This part closes the upper end of a vacuum pump's condenser can and carries the port to the backing line.

- Can: tube 76 mm outside, 72 mm inside, joined vacuum-tight.
- Port: a central tube, 27.9 mm outside with a 24 mm bore. Its lower end must sit 3 mm below this part's top face, which sets the port's height; its seal face is then 24 mm above.
- Underneath hangs a thin cup, 58 mm outside at its rim, centred on the port and joined to a flat face.
- The 24 mm gas bore stays clear.
- Loads: 1 bar from outside, and a 100 N sideways push at the port's seal face.
- Hot oil vapour inside; no crevices that trap gas.
- 300 pieces a year.

Three pieces have to line up on this one, so it is turned from stainless 304 in one chucking and welded to all three.

The disc is 76 mm across and 3 mm thick, with a 1 mm spigot of 71.4 mm that centres it in the can. The spigot is short enough for the weld to take it up, which leaves no crevice. The outer top edge has a 2 mm radius.

A 28 mm counterbore, 3 mm deep, takes the port tube. Below it the 24 mm bore leaves a ledge 1 mm thick, and the tube stops on that, so no fixture has to set its height. The tube is welded from below, before the cup goes on, with a seam that melts through the ledge into the tube's end all round. A seam on top instead would leave the 0.05 mm gap round the tube, 3 mm deep, as a crevice on the vacuum side, so the top gets tacks at most.

Under 1 bar a plain disc of this size sees about 1.24 × 0.1 × 36²/3² = 18 MPa. Even doubled for the hole, that is small for 304. The push on the port adds a moment of 100 × (24 + 3) = 2,700 N·mm at the ledge's seam, which is to be tested.

The model, in build123d:

```python
"""Condenser top."""

from build123d import *

WALL = 2
FIT_UP = 0.3
CAN_R = 38
CAN_WALL = 2
END_T = 3
END_SPIGOT = 1
PORT_R = 14
PORT_BORE_R = 12
DOWN = (Align.CENTER, Align.CENTER, Align.MAX)


def can_end():
    """The weld takes up the short spigot, and leaves no crevice."""
    with BuildPart() as part:
        Cylinder(CAN_R, END_T, align=DOWN)
        fillet(part.edges().sort_by(Axis.Z)[-1], WALL)
        with Locations((0, 0, -END_T)):
            Cylinder(CAN_R - CAN_WALL - FIT_UP, END_SPIGOT, align=DOWN)
    return part.part


with BuildPart() as part:
    add(can_end())
    Hole(PORT_BORE_R)
    Hole(PORT_R, END_T)

result = part.part
```
